The component side of a knee prosthesis's circuit board has to be closed against drips. From the middle of the board's lower edge, on its mounting face: the board is 26 x 120 x 1.2 mm, its parts need 4 mm of height, and a back plate 28.6 x 122.6 mm lies 1.3 mm behind it. M2 cap screws, 3.8 mm across the head, go through board and cover at 11.5, 59 and 108.5 mm. Six leads leave by the edges, with plugs of 2 to 8 poles at 1 mm pitch, each plug 1 mm wider than its poles; their sockets are 2.9 mm high. Seen from the component side, the leads of 8 and 2 poles leave on the right at 36 and 110 mm, those of 6 and 3 poles on the left at 37 and 110 mm, that of 5 in the middle of the lower edge and that of 4 in the middle of the upper. A lamp sits 8.6 mm left of the centre line at 67.3 mm, and a beeper 6.6 mm right at 68.6 mm. A damper swings past 8 mm from the mounting face with the knee's flexion stops fitted, and 6.4 mm from it without them. Annual quantity: 1,500.

Height is tight. With 1.2 mm of board, 4.3 mm of room and a 1.1 mm roof, the cover ends 6.6 mm from the mounting face, 1.4 mm short of the damper's path while the flexion stops are fitted. Without them the damper would run 0.2 mm into the roof, so a knee with this cover must keep its stops. It is moulded in PC-ABS, which is stiff at that thickness and insulates.

The walls stand on the back plate, 0.2 mm clear of the board, and silicone closes the seam and the notches round the leads. Three hollow posts press on the board. The screw heads sink into their 4.2 mm wells, on floors 1.3 mm thick, so they don't stand out toward the damper.

Each lead has its own notch, 0.7 mm wider than its poles at the rim and narrower above. The plug behind it is wider, so it can't back out once the cover is on. The notches lean 4 degrees for the mould's shut-off. The roof has a 3 mm hole for a light pipe and a 5 mm hole for sound, to be covered by water-repellent mesh.

The part in CadQuery (millimetres):

```python
"""Board cover."""

import cadquery as cq

SHUT_OFF = 4                        # the notches lean this much, so that the mould's halves shut on a slope
BOARD_W, BOARD_L, BOARD_T, BOARD_CORNER = 26, 120, 1.2, 2
BOARD_HOLES, BOARD_HOLE = (11.5, 59, 108.5), 2.4
CARRIER_GAP = 1.3
CASE_WALL, CASE_PLAY, CASE_ROOM = 1.1, 0.2, 4.3
CASE_NOTCH = 0.7                                        # at the rim each notch is this much wider than its poles
CASE_BOSS, CASE_WELL, CASE_FLOOR = 6, 4.2, 1.3          # the screws' wells
LAMP_AT, LIGHT_PIPE = (-8.6, 67.3), (3, 3.8)            # diameter and length
BEEPER_AT = (6.6, 68.6)
SOUND_HOLE = 5
CASE_TOP = BOARD_T + CASE_ROOM + CASE_WALL
SOCKET_H, SOCKET_L, SOCKET_PITCH = 2.9, 2.6, 1          # JST SH: its height, from its middle to its mouth, and from pole to pole
PLUG_OUT = 2
SOCKET_IN = SOCKET_L + PLUG_OUT + 0.2                   # from the board's edge
SOCKETS = {"cell": (-9.6, 110, 180, 3), "angle sensor": (0, BOARD_L - SOCKET_IN, 90, 4), "flexion valve": (BOARD_W / 2 - SOCKET_IN, 36, 0, 8),
           "extension valve": (SOCKET_IN - BOARD_W / 2, 37, 180, 6), "tube": (0, SOCKET_IN, 270, 5), "coil": (BOARD_W / 2 - SOCKET_IN, 110, 0, 2)}


def board_outline(grow):
    return cq.Sketch().rect(BOARD_W + 2 * grow, BOARD_L + 2 * grow).vertices().fillet(BOARD_CORNER + grow)


def case_room():
    """The room under the board cover, and the notches by which the leads leave it."""
    bosses = (
        cq.Workplane("XY", origin=(0, 0, BOARD_T))
        .pushPoints([(0, y) for y in BOARD_HOLES])
        .eachpoint(cq.Solid.makeCone(CASE_BOSS / 2, CASE_BOSS / 2 + 0.1, CASE_ROOM))
    )
    room = (
        cq.Workplane("XY", origin=(0, BOARD_L / 2, -CARRIER_GAP))
        .placeSketch(board_outline(CASE_PLAY))
        .extrude(CARRIER_GAP + BOARD_T + CASE_ROOM, taper=1)
        .cut(bosses)
        .edges(">Z")
        .fillet(CASE_WALL / 2)
    )
    for across, along, opens, poles in SOCKETS.values():
        notch = (
            cq.Workplane("XY", origin=(across, along, -CARRIER_GAP))
            .transformed(rotate=(0, 0, opens))
            .rect(3 * SOCKET_L, poles * SOCKET_PITCH + CASE_NOTCH, centered=(False, True))
            .extrude(CARRIER_GAP + BOARD_T + SOCKET_H, taper=SHUT_OFF)
        )
        room = room.union(notch)
    return room


wells = (
    cq.Workplane("XY", origin=(0, 0, BOARD_T + CASE_FLOOR))
    .pushPoints([(0, y) for y in BOARD_HOLES])
    .eachpoint(cq.Solid.makeCone(CASE_WELL / 2, CASE_WELL / 2 + 0.1, CASE_ROOM + CASE_WALL))
)
cover = (
    cq.Workplane("XY", origin=(0, BOARD_L / 2, -CARRIER_GAP))
    .placeSketch(board_outline(CASE_PLAY + CASE_WALL))
    .extrude(CARRIER_GAP + CASE_TOP, taper=1)
    .edges(">Z")
    .fillet(1.5 * CASE_WALL)
    .cut(case_room())
    .cut(wells)
    .copyWorkplane(cq.Workplane("XY", origin=(0, 0, BOARD_T + CASE_FLOOR)))
    .pushPoints([(0, y) for y in BOARD_HOLES])
    .circle(BOARD_HOLE / 2)
    .cutBlind(-CASE_FLOOR)
)
for place, d in ((LAMP_AT, LIGHT_PIPE[0]), (BEEPER_AT, SOUND_HOLE)):
    cover = cover.cut(cq.Workplane("XY", origin=(*place, CASE_TOP)).circle(d / 2).extrude(-CASE_WALL))

result = cover
```
